Design the plate that closes the lower front of a push-together model rover and carries its small posable arm. Heights are above the ground, widths from the rover's middle.

- It goes in from the front between walls 50 mm apart. Each wall has a notch, open to the front, 5.91 mm high and 2 deep, centred at 38.5.
- It closes the front from 30, where the walls end, to 46.5, just under the nose.
- Tabs of 2 mm plates pass through it. Two lie flat at ±18, height 40, and are 5 wide. One lies flat in the middle at 35.7, and one at 32.8; both are 6 wide. Two stand upright at ±6.3, centred at 39.5, and are 9 high.
- Posing the arm puts about 17 N mm on the two upright tabs.
- A pull on the arm must not draw the plate out. Behind the plate, a 2 mm steel shaft held in both walls passes through the two upright tabs, with 0.3 mm to spare all round, and takes that pull.
- No glue or screws. Dry rooms. 20,000 a year.

Six tabs meet in this one piece, so their slots settle nearly everything. A plain rectangle of 2 mm plywood, 50 x 16.5 mm, closes the opening, with a 6 mm tenon on each side for the walls' notches.

Laser cutting gives the slots square corners. Each is 0.09 mm tight both ways, for example 5.91 x 1.91 for a 6 x 2 tab, and so grips without glue. The tenons' tips are chamfered, but this does not help to start them: they enter the walls' open notches broadside, with square edges first, so the plate must be set straight before it is pushed home.

The arm's 17 N mm tips the upright tabs in slots that are only 2 mm deep. That is at least 17 / 2 = 8.5 N up and down at the slots' ends, shared by two, which the plywood takes.

The weak spot is in the middle. The slots at 35.7 and 32.8 leave only 1 mm of wood between them, so these two tabs should be pushed in straight.

CAD program (FreeCAD, mm):

```python
"""Front plate."""

import FreeCAD as App
import Part
from FreeCAD import Vector

PLY = 2.0  # measured for each batch of sheet; every slot follows it
GRIP = 0.09  # mortises, notches and eyes are this much tight; the laser strays by as much, so each batch is set by a sample
PLAY = 0.1  # between plates that are set by hand along their dowel
LEAD = 0.3  # chamfer on the tip of a tenon
LAYER = PLY + PLAY  # pitch of the plates in a posed joint
SHEET = -PLY / 2  # every plate lies evenly about its own middle plane
AFT = 90
FORE = -90
SIDES = (-1, 1)  # right, left
INNER = 25  # half the width between the walls
FRONT_Z = (30, 46.5)
FRONT_TAB = (38.5, 6)
LAMP = (18, 40)
LAMP_KEY = 5
FLOOR_Z = 32.8
FLOOR_TENON = (54, 6)
BRACKET_Y = 3 * LAYER
BRACKET_TAIL = (39.5, 9)  # the arm's upright tabs: height of their middle above the ground, and their own height
SHELF_Z = 35.7
SHELF_TENON = 6


def at(x, y, turn=0):
    """A place and a direction in a flat view."""
    return App.Placement(Vector(x, y, SHEET), App.Rotation(Vector(0, 0, 1), turn))


def left_and_right(half):
    """An outline that is symmetric about the y axis."""
    return half + [(-x, y) for x, y in reversed(half) if x]


def panel(x0, x1, y0, y1):
    return Part.makeBox(x1 - x0, y1 - y0, PLY, Vector(x0, y0, SHEET))


def tenon(x, y, way, width, length=PLY):
    """A tenon with a chamfered tip, standing on the edge at x, y."""
    points = left_and_right([(width / 2, -LEAD), (width / 2, length - LEAD), (width / 2 - LEAD, length)])
    wire = Part.makePolygon([Vector(px, py, 0) for px, py in points + points[:1]])
    solid = Part.Face(wire).extrude(Vector(0, 0, PLY))
    return solid.transformed(at(x, y, way).toMatrix())


def mortise(x, y, length, turn=0, plates=1):
    """A slot that is tight on the thickness of the sheet and, since that varies, on the width of its tenon."""
    long = length - GRIP
    wide = plates * PLY - GRIP
    slot = Part.makeBox(long, wide, PLY, Vector(-long / 2, -wide / 2, 0))
    return slot.transformed(at(x, y, turn).toMatrix())


piece = panel(-INNER, INNER, *FRONT_Z)
tenons = []
mortises = []
for side, way in zip(SIDES, (AFT, FORE)):
    tenons.append(tenon(side * INNER, FRONT_TAB[0], way, FRONT_TAB[1]))
    mortises.append(mortise(side * LAMP[0], LAMP[1], LAMP_KEY))
    mortises.append(mortise(side * BRACKET_Y, *BRACKET_TAIL, 90))
mortises.append(mortise(0, SHELF_Z, SHELF_TENON))
mortises.append(mortise(0, FLOOR_Z, FLOOR_TENON[1]))

result = piece.multiFuse(tenons).cut(Part.makeCompound(mortises)).removeSplitter()
Part.show(result)
```
